In a fire nozzle, a fixed baffle in front of a 70 mm outlet spreads the jet, and this part holds the baffle's 12 mm stem in the middle of the stream. It sits in a 96 mm bore against a shoulder that leaves 84 mm open downstream, with 16.5 mm of length before the next piece; the stem has a 24 mm collar on the downstream face and an M12 nut upstream. With 10 bar on the outlet's area the baffle pulls downstream with 3.8 kN, and 80 L/s of dirty water must pass with as little loss as possible, in each of 100 nozzles a year.

Strength wants thick arms, and the flow wants thin ones. So I put the material along the stream: three arms, only 9 mm wide but 16 mm deep. Each carries 1.3 kN over 30 mm from hub to ring. Even if the ring gave no support against turning, the stress would be 1,300 × 30 / 384 = 100 MPa, about half of what 304 bears.

All faces are then straight through, so the part is laser-cut from 16 mm plate. Rolled plate can come 1 mm or more too thick, though, and the seat has only 0.5 mm to spare; the next piece would then press on the spider before it is home. So any part over 16.3 mm is faced down to 16 mm. Only the 12.2 mm hole for the stem is drilled, in a jig, because it centres the baffle.

The hub is 24 mm across, like the stem's collar. The outer ring reaches from the 84 mm opening to 95.4 mm and rests on the shoulder, so the water's pull needs no screws. About 4,280 mm2 stay open, which means 18.7 m/s between the arms.

CAD program (OpenSCAD, mm):

```openscad
// Spider. Its three arms carry the 3.8 kN that the water puts on the baffle.

$fn = 192;

WATERWAY_BORE = 84;
SPIDER_T = 16;
SPIDER_SEAT = 96;

// Round holes in the sketch that is being drawn.
module holes(d, places) {
    for (p = places)
        translate(p) circle(d = d);
}

module spider() {
    linear_extrude(height = SPIDER_T)
        difference() {
            union() {
                difference() {
                    circle(r = SPIDER_SEAT / 2 - 0.3);
                    circle(d = WATERWAY_BORE);
                }
                circle(r = 12);
                for (a = [0, 120, 240])
                    rotate(a)
                        translate([WATERWAY_BORE / 4 + 1, 0])
                            square([WATERWAY_BORE / 2 + 2, 9], center = true);
            }
            holes(12.2, [[0, 0]]);
        }
}

spider();
```
